Two of these per unit, 6,000 a year, carry a rolling lid and hold it by friction. Datum: the shaft's inner end; z outward along the lid's axis.

- Lid: two 6 mm pins, 18 apart across the axis, reach in to z = 6.7 and float 1 either way. They must lift out sideways when the lid is shut.
- Housing: a cup of 24.5 bore round the inner end. A gap in its top, 8 wide and from z = 0 to 8, lets the pins out when the lid is shut.
- Bearings: two dry bushes of 15 bore. Their 23 mm flanges face inward at z = 10 and outward at z = 32.5.
- On the outer flange: a washer 4 thick with a hexagon hole 13.05 across flats, which must turn with the shaft; then disc springs of 12.2 bore, 3.6 high when set; then an M12 locknut, 14.4 high.
- A cover closes the space at z = 57.5.

The springs pull with 485 N. Drag is 1.2 N m per shaft. Steam reaches it.

The shaft clamps both bush flanges between its own head and the washer, so the 485 N stays inside the pivot. It is turned from stainless 304.

The head is 24 mm across and 10 mm long, and bears on the inner flange. A slot 6.1 mm wide runs right across it, so the lid's pins can slide out sideways. It is 7.7 mm deep, which gives the pins their 1 mm of float. The drag puts about 1.2 / 0.018 = 67 N on each pin.

The journal is 14.96 mm for the 15 mm bushes and ends at z = 32, 0.5 mm short of the washer. The milled hexagon, 13 mm across flats, likewise stops 0.5 mm short of the springs. Both shoulders stand free, so the nut squeezes the stack and not the shaft.

The M12 thread is 17 mm long, and the end at z = 56 stays 1.5 mm inside the cover. The pull on the thread is only 485 / 84 = 6 MPa.

CAD program (FreeCAD, mm):

```python
"""Pivot shaft. From its inner end: the slotted head, the journal, the hexagon for the drive washer, the thread."""

import math

import FreeCAD as App
import Part
from FreeCAD import Vector

BAND_FLAT_X = 220
DOME_R = 198
DOME_T = 0.8
DOME_IN = DOME_R - DOME_T
PATCH_T = 2
PIN_L = 10
PLATE_T = 5
BOSS_FLANGE = 5
BUSH_FLANGE = 1
HEAD_D, HEAD_L, SLOT_W, LID_FLOAT = 24, 10, 6.1, 1  # the pins' ends stand free in the slots
SHAFT_L, SHAFT_D, HEX_AF, HEX_D, SHAFT_FLOAT = 56, 14.96, 13, 14.5, 0.5  # its shoulders stand free, so the stack can close up
SHAFT_THREAD = 12
SHAFT_CHAMFER = 1.2
DRIVE_T = 4
PIN_X = DOME_IN - PATCH_T
SHAFT_X = DOME_R + 0.5  # the head and the cup begin just outside the dome
SLOT_DEPTH = PIN_X + PIN_L + LID_FLOAT - SHAFT_X
CAP_X = BAND_FLAT_X + PLATE_T
DRIVE_X = CAP_X + BOSS_FLANGE + BUSH_FLANGE
DISC_X = DRIVE_X + DRIVE_T
JOURNAL_TO, SHAFT_STEP = DRIVE_X - SHAFT_FLOAT - SHAFT_X, DISC_X - SHAFT_FLOAT - SHAFT_X


def chamfered_rod(diameter, length, chamfer):
    rod = Part.makeCylinder(diameter / 2, length)
    top = [e for e in rod.Edges if e.BoundBox.ZMin > length / 2]
    return rod.makeChamfer(chamfer, top)


journal = chamfered_rod(SHAFT_D, JOURNAL_TO, (SHAFT_D - HEX_D) / 2)

hex_r = HEX_AF / math.cos(math.pi / 6) / 2
corners = [
    Vector(hex_r * math.cos(math.radians(a)), hex_r * math.sin(math.radians(a)), JOURNAL_TO)
    for a in range(0, 360, 60)
]
hex_l = SHAFT_STEP - JOURNAL_TO
hexagon = Part.Face(Part.makePolygon(corners + corners[:1])).extrude(Vector(0, 0, hex_l))
# turned so that the cylinder's seam falls on a flat, not on a corner
rounding = Part.makeCylinder(HEX_D / 2, hex_l, Vector(0, 0, JOURNAL_TO)).rotated(
    Vector(0, 0, 0), Vector(0, 0, 1), 30
)
hexagon = hexagon.common(rounding)

head = Part.makeCylinder(HEAD_D / 2, HEAD_L)
thread = chamfered_rod(SHAFT_THREAD, SHAFT_L, SHAFT_CHAMFER)

# longer than the head is wide, to run out cleanly on both sides
slot = Part.makeBox(SLOT_W, 2 * HEAD_D, SLOT_DEPTH, Vector(-SLOT_W / 2, -HEAD_D, 0))

result = journal.multiFuse([hexagon, head, thread]).cut(slot).removeSplitter()
Part.show(result)
```
